In a gear grinding machine the tailstock's quill presses a revolving centre down on the work. Heights are from the tailstock's lower face, with the quill lowered.

- It slides by 50 mm, upward from that position, in an iron bore of 36.03 mm that is open at the bottom. A cylinder's spigot closes the bore at 164 mm.
- The centre has a Morse 2 shank, 64 mm long. The socket's mouth lies 25 mm below the datum, and the centre's thicker body begins 4 mm below the mouth.
- The cylinder's rod ends in an M12 thread, which reaches from 110 mm down to 94 mm.
- An M6 set screw at 80 mm stands 2.5 mm into the bore, to stop the quill from turning.
- The cylinder has a 25 mm bore and works at 40 bar. With nothing under the centre, it pushes the quill 5 mm below the lowered position. Grinding can push the centre's tip sideways with 500 N, 94 mm below the datum.
- Gears must reach ISO 1328 class 5. Grit and oil are present.
- 40 a year.

Accuracy and wear decide this part. The socket must hold the centre true, and the outside slides where grit is about. I take 16MnCr5, turned, case-hardened and then ground on the 36 mm outside and in the Morse 2 socket. That leaves 0.03 mm of play in the tailstock, so class 5 is to be tested. The socket is blind; a pair of forked wedges in the 4 mm gap below it drives a worn centre out.

The quill is 135 mm long. Lowered, it keeps 110 mm in its bore, about three diameters. Raised, its top stops 4 mm short of the cylinder's spigot. But the room between them has no vent: lifting squeezes its air from 54 mm of bore to 4, and lowering draws oil and grit up past the ground outside. I ask the tailstock's designer for a 3 mm vent hole through its wall at 162 mm, with a filter in its outer end; the quill's top rises only to 160 mm and leaves it open. The quill must not be used before that hole is there.

The groove for the set screw is 6.5 mm wide, 3 mm deep and 65 mm long: 50 for the travel, 5 for the further drop with nothing under the centre, 6 for the screw and 2 to spare at each end. Without it the quill could turn and unscrew itself from the rod. Its upper end lies at 90 mm. At 85 mm it would leave only 2 mm of the further drop, and then land on the set screw with the cylinder's 491 · 4 = 1,960 N. 

The side force bends the quill at the bore's mouth with 500 · 94 / 4,380 = 11 MPa, so stress does not set its size.

The part in build123d (millimetres):

```python
"""Quill, drawn lowered. The tailstock's lower face, from which the brief gives its heights, lies at z = 160."""

import math
from build123d import *

CUT = Mode.SUBTRACT
QUILL_LIFT = 50
QUILL_RESERVE = 5  # it goes so much lower with nothing under the centre
MT2 = (17.78, 0.05, 64)
QUILL_D = 36
QUILL_Z = (135, 270)
QUILL_KEY_Z = 240
QUILL_GROOVE = (6.5, 3)


def size(span):
    return span[1] - span[0]


def both(half, about=0):
    return (about - half, about + half)


def section_plane(axis, span):
    """The plane on which a section along that axis is drawn: y, z for "X"; x, z for "Y"; x, y for "Z"."""
    return {"X": Plane.YZ.offset(span[0]), "Y": Plane.XZ.offset(-span[1]), "Z": Plane.XY.offset(span[0])}[axis]


def outline(corners):
    """A face from its corners; a third number rounds that corner."""
    with BuildSketch(mode=Mode.PRIVATE) as shape:
        area = sum(a[0] * b[1] - a[1] * b[0] for a, b in zip(corners, [*corners[1:], corners[0]]))
        Polygon(*[tuple(c[:2]) for c in corners[::1 if area > 0 else -1]], align=None)
        for c in corners:
            if len(c) > 2 and c[2]:
                fillet(shape.vertices().sort_by_distance((c[0], c[1], 0))[0], c[2])
    return shape.sketch


def oblong(u, v, r=0):
    return [(u[0], v[0], r), (u[1], v[0], r), (u[1], v[1], r), (u[0], v[1], r)]


def prism(axis, corners, span, mode=Mode.ADD):
    plane = section_plane(axis, span)
    extrude(plane * (corners if isinstance(corners, Face) else outline(corners)), size(span), dir=plane.z_dir, mode=mode)


def rounds(axis, places, d, span, mode=Mode.ADD):
    plane = section_plane(axis, span)
    with Locations(*[plane.location * Pos(u, v, size(span) / 2) for u, v in places]):
        Cylinder(d / 2, size(span), mode=mode)


def rod(axis, at, d, span, mode=Mode.ADD):
    rounds(axis, [at], d, span, mode)


def turned(profile, mode=Mode.ADD):
    """A section of (radius, z) turned about z."""
    revolve(Plane.XZ * outline(profile), Axis.Z, mode=mode)


def broken(corners, edge, root=0):
    """A section with its outer corners chamfered and its inner ones rounded to root; those on the axis stay."""
    corners = [c for c, last in zip(corners, [corners[-1], *corners]) if c != last]
    turn, result = sum(a[0] * b[1] - a[1] * b[0] for a, b in zip(corners, [*corners[1:], corners[0]])), []
    for last, c, following in zip([corners[-1], *corners], corners, [*corners[1:], corners[0]]):
        legs = [Vector(*other[:2]) - Vector(*c[:2]) for other in (last, following)]
        short, outer = min(leg.length for leg in legs), legs[1].normalized().cross(legs[0].normalized()).Z * math.copysign(1, turn) * bool(c[0] and len(c) == 2)
        if edge and outer > 0.9:
            result += [tuple(Vector(*c) + leg.normalized() * min(edge, 0.4 * short))[:2] for leg in legs]
        else:
            result.append((*c, root) if outer < -0.9 and short > 2 * root else c)
    return result


def shoulders(start, steps):
    """The outside of a shaft along z from start: each step is (diameter, the z at which it ends), and perhaps the radius there."""
    ends = [start, *(step[1] for step in steps)]
    return [corner for low, (d, *end) in zip(ends, steps) for corner in ((d / 2, low), (d / 2, *end))]


def stepped(start, steps, bore=0, edge=0, root=0):
    turned(broken([(bore / 2, start), *shoulders(start, steps), (bore / 2, steps[-1][1])], edge, root))


def morse(taper, mouth, way, tight=0, deeper=0):
    """Half the section of a Morse taper whose mouth lies at that z, and which runs up (1) or down (-1)."""
    d, narrowing, deep = taper
    end = mouth + way * (deep + deeper)
    return [((d + tight) / 2, mouth), ((d + tight - narrowing * (deep + deeper)) / 2, end), (0, end)]


(low, top), (wide, deep) = QUILL_Z, QUILL_GROOVE
with BuildPart() as quill:
    stepped(low, [(QUILL_D, top)], edge=1)
    turned([(0, low), *morse(MT2, low, 1, deeper=5)], CUT)
    rod("Z", (0, 0), 12, (top - 22, top), CUT)
    prism("X", oblong(both(wide / 2), (QUILL_KEY_Z - QUILL_LIFT - 5, QUILL_KEY_Z + QUILL_RESERVE + 5), wide / 2 - 0.01), both(deep, -QUILL_D / 2), CUT)  # a set screw runs in it

result = quill.part
```
